- Carries everything on a washing robot's turning spray head.
- Datum: swivel axis (y toward the far side, z up); plate's front face (x forward).
- Hub behind: 55 mm, four M5 on a 44 mm circle; its 20 mm shaft comes through.
- Gear case in front and motor behind, at y −150, z 66: screws 56 × 28 apart, 36 mm pilot between them. The case locates the motor.
- Nozzle guard: its open back spans y −195 to 42, z −48 to 100. Posts: M5 at y −85, z 58 and y −38, z −8.
- Junction box behind, 52 × 50, 28 deep, at y −164, z 142; two M5, 28 apart. Cable passes at y −92, z 132, in a grommet for a 14 mm hole.
- Hose clamp: M6, facing down, at x −32, y −58, z −66.
- A 6 mm anti-turn rod: y −150, z −42, slid in from below.
- Two 47 mm track rollers behind, on M10 studs: y −80 and −163, z −19.
- Two M4 screws on top, heads up, at z 183: x −54, y −89 and x −66, y −48.
- Jet recoil 60 N at x 63, y −150, z 3; the jet sweeps 45° each way. Direct spray. 30 a year.

The plate turns with the head and rides at the mast's top, so it is aluminium: 5052, 6 mm, laser-cut, folded and powder coated. Its 240 mm width closes the guard's back, and its 231 mm height adds room for the junction box above.

The top edge folds back 74 mm. This lip stiffens the plate and roofs the junction box while the head is upright. At the bottom a 40 mm tab folds back to give the hose clamp its downward seat, so no bracket is needed.

The gear case must align the motor, so the pilot's hole is 36.5 mm and stays out of the fit. The rod's slot is 6.6 mm wide and open at the bottom edge: the rod slides in and can't swing round. Recoil acts 63 mm in front of the plate and 150 mm beside the hub. With the jet swept 45° it makes 42 N × 0.213 m = 9 N m. Even on a strip only as wide as the hub that is 27 N/mm², against a yield of about 160, so 6 mm carries it easily. Two 10.5 mm holes for the rollers' studs and two M4 threads in the lip complete it. The powder, some 0.08 mm a side, would narrow a 10 mm hole to about 9.84 mm, too tight for an M10 stud; 10.5 mm leaves about 10.34 mm.

The model, in FreeCAD:

```python
"""Head plate.

Drawn in the whole machine's axes: the swivel axis lies at y 0, z 2280, and the plate's front face at x 702.
"""

from math import cos, radians, sin
import FreeCAD as App
import Part
from FreeCAD import Vector

X, Y, Z = Vector(1, 0, 0), Vector(0, 1, 0), Vector(0, 0, 1)
SIDES = (-1, 1)
CLEAR = {3: 3.4, 4: 4.5, 5: 5.5, 6: 6.6, 8: 9, 10: 11}  # ISO 273 medium
shaft_d = 20
swivel_z = 2280
head_x = 696
head_t = 6
head_y = (-195, 45)
head_z = (2232, 2463)
head_lip_x = 628
head_hub_pcd = 44
spindle_y = -150
sweep_z = 2346
nozzle_z = 2283
sweep_holes = (56, 28)
sweep_pilot = 36
union_seal_t = 1
lip_screws = [(648, -89), (636, -48)]
head_rollers, junction, head_lead = [(-80, 2261), (-163, 2261)], (-164, 2422), (-92, 2412)
head_tab_x = 670
head_tab_y = -58
head_tab_z = 2214
head_tab_w = 40
guard_posts = [(-85, 2338), (-38, 2272)]


def line(a, b):
    return Part.LineSegment(a, b).toShape()


def folded(start, corner, end, t, r):
    """The section of a sheet t thick about this centre line, bent square to the inside radius r."""
    u, v = (start - corner).normalize(), (end - corner).normalize()
    centre = corner + (u + v) * (r + t / 2)
    middle = (u + v).normalize()
    a, b = start - v * (t / 2), end - u * (t / 2)
    c, d = end + u * (t / 2), start + v * (t / 2)
    outer = [centre - v * (r + t), centre - middle * (r + t), centre - u * (r + t)]
    inner = [centre - u * r, centre - middle * r, centre - v * r]
    return Part.Face(Part.Wire([
        line(a, outer[0]),
        Part.Arc(*outer).toShape(),
        line(outer[2], b),
        line(b, c),
        line(c, inner[0]),
        Part.Arc(*inner).toShape(),
        line(inner[2], d),
        line(d, a),
    ]))


def holes(d, starts, way, depth):
    return [Part.makeCylinder(d / 2, depth, Vector(*s), way) for s in starts]


def through(d, spots):
    return holes(d, [(head_x, y, z) for y, z in spots], X, head_t)


def square(size, other=None):
    return [(a * size / 2, b * (other or size) / 2) for a in SIDES for b in SIDES]


def circle(pcd, count, first=0):
    return [(pcd / 2 * cos(radians(first + 360 * k / count)), pcd / 2 * sin(radians(first + 360 * k / count))) for k in range(count)]


spindle_z0 = nozzle_z - 30
union_z = spindle_z0 - union_seal_t
union_stay = Vector(-12, 0, -14)

x, z, tab = head_x + head_t / 2, head_z[1] - head_t / 2, head_tab_z + head_t / 2
y = head_y[0]
plate = folded(Vector(x, y, head_z[0]), Vector(x, y, z), Vector(head_lip_x, y, z), head_t, 9).extrude(Y * (head_y[1] - head_y[0]))
y = head_tab_y - head_tab_w / 2
foot = folded(Vector(x, y, head_z[0]), Vector(x, y, tab), Vector(head_tab_x - 15, y, tab), head_t, 9).extrude(Y * head_tab_w)
plate = plate.fuse(foot).removeSplitter()

cuts = holes(CLEAR[6], [(head_tab_x, head_tab_y, head_tab_z)], Z, head_t)
cuts += holes(4, [(*c, head_z[1]) for c in lip_screws], Z * -1, head_t)
cuts += through(shaft_d + 0.25, [(0, swivel_z)])
cuts += through(sweep_pilot + 0.5, [(spindle_y, sweep_z)])
cuts += through(CLEAR[5], [(u, swivel_z + v) for u, v in circle(head_hub_pcd, 4, 45)] + [(spindle_y + u, sweep_z + v) for u, v in square(*sweep_holes)] + guard_posts)
cuts += through(CLEAR[5], [(junction[0] + s * 14, junction[1]) for s in SIDES])
cuts += through(10.5, head_rollers)  # M10 studs pass these once they are powder coated
cuts += through(14, [head_lead])

r = CLEAR[6] / 2  # the slot for the anti-turn rod, open at the bottom edge
bottom, top = head_z[0] - 10, union_z + union_stay.z + 5
a, b = Vector(head_x, spindle_y - r, bottom), Vector(head_x, spindle_y + r, bottom)
c, d = Vector(head_x, spindle_y + r, top - r), Vector(head_x, spindle_y - r, top - r)
slot = Part.Wire([line(a, b), line(b, c), Part.Arc(c, Vector(head_x, spindle_y, top), d).toShape(), line(d, a)])
cuts.append(Part.Face(slot).extrude(X * head_t))

result = plate.cut(cuts).removeSplitter()
Part.show(result)
```
